The plug of a bought quick-disconnect wrist doesn't match the screw holes of the robotic hand above it. An adapter has to join the two. The wrist's axis is the datum.
- Plug, below: collar 50 mm across, with a 20 mm pilot that must pass through into the hand. Four M3 threads, 6.5 mm deep, on a 30 mm circle, at 45° to the hand's width.
- Hand, above: a flat plastic face with M3 inserts at ±30 mm across and ±10 mm front to back.
- The plug goes on first. The hand's screws must then be reachable from below, past the collar.
- Nothing may stand up into the hand's flat face.
- Bending load 6 N m in any direction.
- At most 5 mm thick. Ten a year.

Both sides are flat, so a flat plate will do: 6061-T6 sheet, 3 mm thick, cut by laser. The plug's screws go in from above with sunk heads. An M3 head is about 1.9 mm deep, so it disappears in 3 mm. Those four holes are countersunk afterwards in a jig.

The outline is 69 × 31 mm. It puts the hand's screws 31.6 mm from the axis, well outside the collar's 25 mm, so a driver reaches them with the plug in place. The 20.2 mm centre hole lets the pilot through.

Sideways bending is worst at the plug's screws. Each end carries 6 / 0.06 = 100 N, 19.4 mm away. Even with the full width of both countersinks taken off, that gives 100 × 19.4 / (17.4 × 3² / 6) = 74 MPa, against a yield of about 240 MPa. Front-to-back bending twists both ends; that is to be tested.

The model, in CadQuery:

```python
"""Wrist flange. The wrist's plug is screwed under it with sunk screws; then it is screwed under the hand's flat face."""

from math import cos, radians, sin
import cadquery as cq

BASE_Y = 8
EAR_SCREWS = ((-30, -2), (30, -2), (-30, 18), (30, 18), (26.5, -9))
PLUG_SCREW_R = 15
PLUG_SINK_D = 6.8
WRIST_FLANGE, WRIST_FLANGE_T, WRIST_FLANGE_CORNER, WRIST_FLANGE_BORE, FLANGE_SCREWS = (69, 31), 3, 4.5, 20.2, EAR_SCREWS[:4]  # between plug and hand
CLEAR = {1.6: 1.8, 2: 2.2, 2.5: 2.7, 3: 3.4}


def polar(r, angle):
    return r * cos(radians(angle)), r * sin(radians(angle))


PLUG_SCREWS = [polar(PLUG_SCREW_R, angle) for angle in (45, 135, 225, 315)]
FLANGE_HOLES = [(x, y - BASE_Y) for x, y in FLANGE_SCREWS]

result = (
    cq.Workplane("XY")
    .box(*WRIST_FLANGE, WRIST_FLANGE_T, centered=(True, True, False))
    .edges("|Z")
    .fillet(WRIST_FLANGE_CORNER)
    .faces(">Z")
    .workplane(origin=(0, 0, 0))
    .hole(WRIST_FLANGE_BORE)
    .pushPoints(FLANGE_HOLES)
    .hole(CLEAR[3])
    .pushPoints(PLUG_SCREWS)
    .cskHole(CLEAR[3], PLUG_SINK_D, 90)
)
```
